At each fingertip of an air-driven therapy glove, the end of a soft bellows must be tied to the cloth, so that it pushes the finger closed with up to 17 N and pulls it open with 8 N. From a datum at the centre of the foot on the cloth, the bellows' axis runs 13 mm up; its 6.4 mm stem lies from -3.25 to -1.25 mm along the finger, followed by a button 9.4 mm across and 2.5 mm thick, and a hard plug cap 8 mm across and 1.3 mm thick with a pip 3.2 mm wide and 0.6 mm high. The plug's 4.2 mm shank is already pressed through the stem, whose bore is moulded at 3.5 mm. Through the cloth come two PA6 pins, 3.5 mm thick, 2.8 mm long and 7.5 mm apart across the finger; the bellows must be replaceable from the side, and 100,000 anchors are needed a year.

The anchor takes push and pull at one soft end that goes in sideways, so I give it a T-slot. Under suction the button pulls on a wall with a keyhole in it, about 1.9 mm thick at the axis and 1.65 mm at the open side. Under pressure the plug's cap bears on the nose, about 3.9 mm thick at the axis and 3.2 mm behind the dimple. The slot is 3.8 mm long at its floor, which is button plus cap, and widens slightly toward its open side for draft.

The plug's shank swells the 6.4 mm stem to about 6.8 mm: √(6.4² - 3.5² + 4.2²). The keyhole's throat is 5.4 mm, so the stem is squeezed by 0.7 mm a side as it snaps in, which leaves 0.6 of the 1.3 mm of rubber over the shank. A dimple catches the pip and stops the button from creeping out again.

It is injection moulded in PA6, which is tough and welds to pins of the same material. Each pin hole has a 3.6 mm guide, 1.2 mm deep, and then a land 0.3 mm tight on the pin, which melts as a shear joint. The slot draws in the mould's main direction, and slides form foot and keyhole. A 1.8 mm hole cores out the thick foot. The nose is crowned, so that it doesn't catch on clothing.

The model, in build123d:

```python
"""Tip anchor."""

import math
from build123d import *

axis_h = 13  # bellows' axis above the cloth
weld_tight = 0.3  # interference of the shear joints that are welded
stem_d = 6.4
pip_d, pip_h = 3.2, 0.6  # the pip on the plug's cap; the soft button springs it into a dimple of the tip anchor
clip_l, clip_w, clip_h, clip_shoulder, shoulder_r = 6.5, 15, 20.6, 17.6, 3
jaw_reach = 5.5
clip_draft = 1
lip_l, lip_flare = 0.8, 20  # a throat's length, and the lead-in before it
anchor_wall, anchor_nose, anchor_foot, nose_h = 2, 6.3, 3.5, 11
slot_l, slot_h, slot_top, slot_floor, stem_throat = 3.8, 10, 17.9, 2.2, 5.4  # the tip anchor's T-slot
relief_d, relief_y, relief_depth = 1.8, 1.8, 6.5  # cores out its foot
pin_d = 3.5
pin_pitch = 7.5
pin_hole_depth = 6
pin_draft = 0.6
pin_lead = 0.3
pin_guide_d, pin_guide_l = 3.6, 1.2  # a hole's mouth locates its pin before the weld begins
inner_r = 0.5  # in the inside corners of mouldings
upright = (Align.CENTER, Align.CENTER, Align.MIN)
pin_places = [(-pin_pitch / 2, 0), (pin_pitch / 2, 0)]


def outline(corners):
    """A face through corners (x, y) or (x, y, radius)."""
    face = Face(Wire.make_polygon([c[:2] for c in corners]))
    for x, y, *radius in corners:
        if radius:
            face = face.fillet_2d(radius[0], [face.vertices().sort_by_distance((x, y, 0))[0]])
    return face


def lead_in(seat_d, throat):
    """The corners of the funnel before a throat, about the middle of its seat."""
    start = math.sqrt(seat_d**2 - throat**2) / 2 + lip_l
    mouth = throat / 2 + (clip_w - start) * math.tan(math.radians(lip_flare))
    return [(start, throat / 2), (start, -throat / 2), (clip_w, -mouth), (clip_w, mouth)]


def holder_outline(seat_d=0, throat=0):
    """A holder seen along its digit; with a seat it is a C that opens toward +X."""
    with BuildSketch(Plane.XZ, mode=Mode.PRIVATE) as sketch:
        with BuildLine():
            Polyline((-clip_w / 2, clip_shoulder), (-clip_w / 2, 0), (clip_w / 2, 0), (clip_w / 2, clip_shoulder))
            ThreePointArc((clip_w / 2, clip_shoulder), (0, clip_h), (-clip_w / 2, clip_shoulder))
        make_face()
        fillet(sketch.vertices().group_by(Axis.Y)[-1], shoulder_r)
        if seat_d:
            with Locations((0, axis_h)):
                Circle(seat_d / 2, mode=Mode.SUBTRACT)
                Rectangle(clip_w, throat, align=(Align.MIN, Align.CENTER), mode=Mode.SUBTRACT)
                Polygon(*lead_in(seat_d, throat), align=None, mode=Mode.SUBTRACT)
            with Locations((jaw_reach, axis_h)):
                Rectangle(clip_w, clip_h, align=Align.MIN, mode=Mode.SUBTRACT)
    return sketch.sketch


def pin_r(height):
    return pin_d / 2 - height * math.tan(math.radians(pin_draft))


def pin_holes():
    """Each begins with a guide, and goes on as the tight land of a shear weld."""
    land, floor = ((pin_r(height) - weld_tight / 2, height) for height in (pin_guide_l, pin_hole_depth))
    guide = [(pin_guide_d / 2 + 0.05, 0), (pin_guide_d / 2, pin_guide_l - pin_lead / 2)]
    with BuildPart(mode=Mode.PRIVATE) as holes:
        with Locations(*pin_places):
            add(Rot(90, 0, 0) * turned([*guide, land, floor]))
    return holes.part


button_y = anchor_wall - clip_l / 2  # the bellows' button bears here on the tip anchor


def button_pocket():
    """Takes the bellows' button from the side."""
    with BuildPart(mode=Mode.PRIVATE) as pocket:
        with BuildSketch(Plane.YZ.offset(slot_floor - clip_w / 2)):
            with Locations((button_y, slot_top)):
                RectangleRounded(slot_l, slot_h, inner_r, align=(Align.MIN, Align.MAX))
        extrude(amount=clip_w, taper=-clip_draft)
    return pocket.part


def keyhole_cut(length=clip_l):
    """The bellows' stem snaps in here."""
    with BuildPart(mode=Mode.PRIVATE) as keyhole:
        with BuildSketch(Plane.XZ):
            with Locations((0, axis_h)):
                Circle(stem_d / 2)
                Rectangle(clip_w / 2 + 1, stem_throat, align=(Align.MIN, Align.CENTER))
        extrude(amount=length)
        add(button_pocket(), mode=Mode.SUBTRACT)
    return keyhole.part


def dimple_pin():
    """Reaches across the button's pocket, and sinks the dimple for the tip plug's pip."""
    return Pos(0, 0, axis_h) * turned([(pip_d / 2 + 0.2, -clip_l / 2), (pip_d / 2 + 0.1, button_y + slot_l + pip_h + 0.2)])


def foot_relief():
    with BuildPart(mode=Mode.PRIVATE) as relief:
        with Locations((0, relief_y)):
            Cone(relief_d / 2, relief_d / 2 - 0.1, relief_depth, align=upright)
    return relief.part


def turned(points):
    """The solid round Y whose outline is these (radius, y)."""
    return Solid.revolve(outline([(0, points[0][1]), *points, (0, points[-1][1])]), 360, Axis.Y)


profile, pocket, keyhole, holes, relief = holder_outline(), button_pocket(), keyhole_cut(), pin_holes(), foot_relief()
with BuildPart() as anchor:
    with BuildSketch(Plane.YZ):
        with BuildLine():
            Polyline((0, clip_h + 1), (-clip_l / 2, clip_h + 1), (-clip_l / 2, -1), (anchor_foot, -1), (anchor_nose, nose_h))
            TangentArc((anchor_nose, nose_h), (0, clip_h + 1), tangent=(anchor_nose - anchor_foot, nose_h + 1))
        make_face()
    extrude(amount=clip_w / 2, both=True, taper=clip_draft)
    extrude(profile, clip_w, both=True, mode=Mode.INTERSECT)
    add([pocket, keyhole, holes, relief, dimple_pin()], mode=Mode.SUBTRACT)

result = anchor.part
```
